Under the hinged lid of a pool robot, water from the pump must travel back to an outlet grille at y 226 to 264, above the open-topped filter basket, which the same piece has to close. Positions are in mm from the middle (x), front axle (y) and floor (z): the lid offers four bosses for 4.2 mm thread-forming screws at x ±58, y 145 and 205, ending at z 226, and two 3.6 mm lugs at x ±42 that reach back to y 90; its inside lies 2.5 mm below a crown at about z 248. The basket's rim is at z 203, x ±110, y 112 to 248, with 2 mm walls; springs press it up and suction draws it 0.5 mm down. The pump's duct ends in a face 112 mm wide that slopes from y 83, z 217 to y 104, z 202.6, and runs on level from there to about y 110. Yearly need: 60,000, for chlorinated water out of the sun.

One tray can do both jobs: its floor closes the basket and its inside, with the lid as a roof, is the duct. It is hidden from the sun, so ABS is enough. I mould it with 2.5 mm walls and part it just below its upper edge, which follows the lid's inside 0.4 mm away.

The floor lies on the basket's rim at z 203, which leaves about 40 mm of height for the water. A lip reaches 2.6 mm down inside the rim. When suction draws the basket down by 0.5 mm, the lip still overlaps it, so dirt has no straight way out.

At the front a neck as wide as the pump's duct ends on the same slope, 34 degrees, so the two faces close to an even gap of 0.4 mm as the lid shuts. Two slits let the lid's lugs through. Four wells rise to the bosses and take the screws from below.

The model, in CadQuery:

```python
"""Lid liner. Closes the top of the basket, and leads the pump's jet under the lid to the grille. Its lip stays inside the basket's rim when suction draws the basket down on to its seats."""

import math
import cadquery as cq

DRAFT = 0.6  # degrees, on hidden walls, ribs and bosses
SKIN = 2.5  # wall of the covers
SCREW_CLEAR = 4.6
BAY_GAP = 1.6
SHROUD_HALF = 56
SHROUD_TOP = 202.6
MOUTH_Y = 83
MOUTH_TOP = 217
MOUTH_FOOT = 104
BASKET_HALF = 110
BASKET_FRONT = 112
BASKET_REAR = 248
BASKET_WALL = 2
LID_ROWS = [(62, 139, 177, 236, 0), (90, 137, 191, 241, 0), (120, 136, 205, 244, 0), (150, 133, 215.5, 246.5, 0), (190, 127, 225, 248.5, 0), (225, 119, 231, 250, 2),
            (250, 111, 234, 250.5, 4), (266, 99, 235.5, 250, 4.5), (278, 80, 236, 248.5, 4.5)]
CHANNEL_HALF = 50
LINER_Z, LINER_HALF, WELL_Z = 203, 109.7, 226
LINER_SCREWS = [(x, y) for x in (-58, 58) for y in (145, 205)]
HOOK_X = 33
PIVOT_Z = 230


def tan(degrees):
    return math.tan(math.radians(degrees))


def rect(x0, x1, y0, y1, radius=0):
    return [(x0, y0, radius), (x1, y0, radius), (x1, y1, radius), (x0, y1, radius)]


def both_sides(half):
    """The corners of a symmetric outline from those of its +x half."""
    return [*half, *((-p[0], *p[1:]) for p in reversed(half))]


def outline(corners, z, inset=0.0):
    """A closed wire at height z through corners (x, y, radius), moved inward by inset."""
    spots = [cq.Vector(x, y, z) for x, y, _ in corners]
    turn = math.copysign(1, sum(a.cross(b).z for a, b in zip(spots, spots[1:] + spots[:1])))
    bends = []
    for k, corner in enumerate(corners):
        come, go = (spots[k] - spots[k - 1]).normalized(), (spots[(k + 1) % len(spots)] - spots[k]).normalized()
        tip = spots[k] + cq.Vector(0, 0, turn).cross(come + go) * (inset / (1 + come.dot(go)))
        if not corner[2]:
            bends.append([tip])
            continue
        radius = max(corner[2] - inset * math.copysign(1, turn * come.cross(go).z), 0.3)
        half = math.acos(max(-1, min(1, come.dot(go)))) / 2
        reach = radius * math.tan(half)
        middle = tip + (go - come).normalized() * (radius * (1 / math.cos(half) - 1))
        bends.append([tip - come * reach, middle, tip + go * reach])
    edges = []
    for bend, following in zip(bends, bends[1:] + bends[:1]):
        if len(bend) > 1:
            edges.append(cq.Edge.makeThreePointArc(*bend))
        edges.append(cq.Edge.makeLine(bend[-1], following[0]))
    return cq.Wire.assembleEdges(edges)


def prism(corners, z, height, draft=DRAFT, inset=0.0):
    """The outline drawn from z over height; a positive draft narrows it on the way."""
    wires = [outline(corners, z, inset), outline(corners, z + height, inset + abs(height) * tan(draft))]
    return cq.Workplane(obj=cq.Solid.makeLoft(wires, True))


def between(rows, at):
    """The row at that key, on smooth curves through the given rows that never overshoot them. The key is a row's first number."""
    keys = [r[0] for r in rows]
    rates = [[(v - u) / (q - p) for u, v in zip(a, b)] for a, b, p, q in zip(rows, rows[1:], keys, keys[1:])]
    slopes = [rates[0], *([2 * p * q / (p + q) if p * q > 0 else 0 for p, q in zip(a, b)] for a, b in zip(rates, rates[1:])), rates[-1]]
    k = min(max(sum(key <= at for key in keys) - 1, 0), len(rows) - 2)
    h = keys[k + 1] - keys[k]
    t = (at - keys[k]) / h
    return [(1 + 2 * t) * (1 - t) ** 2 * a + t * (1 - t) ** 2 * h * p + t * t * (3 - 2 * t) * b + t * t * (t - 1) * h * q for a, b, p, q in zip(rows[k], rows[k + 1], slopes[k], slopes[k + 1])]


def arch(y, half, steps, floor):
    """A closed section at y: a spline through the points (x, z) of its +x half (from the middle outward) and their mirror images, closed down to the height floor."""
    points = [(-x, z) for x, z in half[:0:-1]] + half
    return (
        cq.Workplane("XZ", origin=(0, y, 0))
        .spline(points, parameters=[-s for s in steps[:0:-1]] + steps)
        .lineTo(points[-1][0], floor)
        .lineTo(points[0][0], floor)
        .close()
        .val()
    )


def lid_height(x, y, inset=0.0):
    def top(x, y):
        _, half, seam, crown, channel = between(LID_ROWS, y)
        u, edge = abs(x) / half, min(max((abs(x) - CHANNEL_HALF + 6) / 10, 0), 1)
        return crown - (crown - seam) * (0.17 * u ** 2 + 0.83 * u ** 5.2) - channel * (1 - edge * edge * (3 - 2 * edge))
    return top(x, y) - inset * math.sqrt(1 + (top(x + 0.5, y) - top(x - 0.5, y)) ** 2 + (top(x, y + 0.5) - top(x, y - 0.5)) ** 2)


def lid_hull(inset):
    """The lid as one smooth body, inset below its outer face. It runs on a little past the seam."""
    sections = []
    for k in range(25):
        y = LID_ROWS[0][0] + (LID_ROWS[-1][0] + 2 - inset / 4 - LID_ROWS[0][0]) * k / 24
        half = between(LID_ROWS, y)[1] + 5 - inset / 3
        places = [0, 18, 32, 40, 44.5, 49, 53.5, 58, *(58 + (half - 58) * f for f in (0.12, 0.3, 0.5, 0.7, 0.86, 1))]
        sections.append(arch(y, [(x, lid_height(x, y, inset)) for x in places], [*places[:8], 65, 76, 88, 100, 110, 118], 140 - inset))
    return cq.Workplane(obj=cq.Solid.makeLoft(sections))


def under_mouth(gap):
    """The end of the pump's duct (the shroud), grown by gap. The liner stays 0.4 clear of it."""
    return (
        cq.Workplane("YZ")
        .polyline([(0, MOUTH_TOP), (MOUTH_Y, MOUTH_TOP), (MOUTH_FOOT, SHROUD_TOP), (BASKET_FRONT, SHROUD_TOP), (BASKET_FRONT, 100), (0, 100)])
        .close()
        .offset2D(gap, "intersection")
        .extrude(80, both=True)
    )


def liner_body(inset):
    plan = both_sides([(SHROUD_HALF, MOUTH_Y - SKIN, 3), (SHROUD_HALF, BASKET_FRONT + 0.3, 4), (LINER_HALF, BASKET_FRONT + 0.3, 4), (LINER_HALF, BASKET_REAR + 0.6, 4), (66, 269, 12)])
    body = prism(plan, LINER_Z + inset, 62, -DRAFT, inset).cut(under_mouth(LINER_Z + inset - SHROUD_TOP))
    radius = 5.5 + inset
    for x, y in LINER_SCREWS:
        body = body.cut(cq.Solid.makeCone(radius + 30 * tan(3), radius, 30, cq.Vector(x, y, WELL_Z - SKIN + inset - 30)))
    return body


def liner_mouth():
    half = SHROUD_HALF - SKIN - 0.4
    return prism(rect(-half, half, MOUTH_Y + 0.4, BASKET_FRONT - BAY_GAP - SKIN, 1), LINER_Z - 1, MOUTH_TOP - SHROUD_TOP + SKIN + 2, 1)


def basket_plan():
    return rect(-BASKET_HALF, BASKET_HALF, BASKET_FRONT, BASKET_REAR, 4)


lip = BASKET_WALL + 0.2
rim = prism(basket_plan(), LINER_Z, -2.6, 14, lip).cut(prism(basket_plan(), LINER_Z, -3, -1, lip + 1.9))
screw_holes = cq.Workplane("XY", origin=(0, 0, WELL_Z - 4)).pushPoints(LINER_SCREWS).circle(SCREW_CLEAR / 2).extrude(6)
slit = prism(rect(HOOK_X + 6.6, HOOK_X + 11.4, MOUTH_Y - 5, MOUTH_Y + 2), PIVOT_Z - 1, 20, -1)  # the slits take the lid's lugs

liner = (
    liner_body(0)
    .cut(liner_body(SKIN))
    .union(rim)
    .intersect(lid_hull(SKIN + 0.4))
    .cut(liner_mouth())
    .cut(screw_holes)
    .cut(slit)
    .cut(slit.mirror("YZ"))
)

result = liner
```
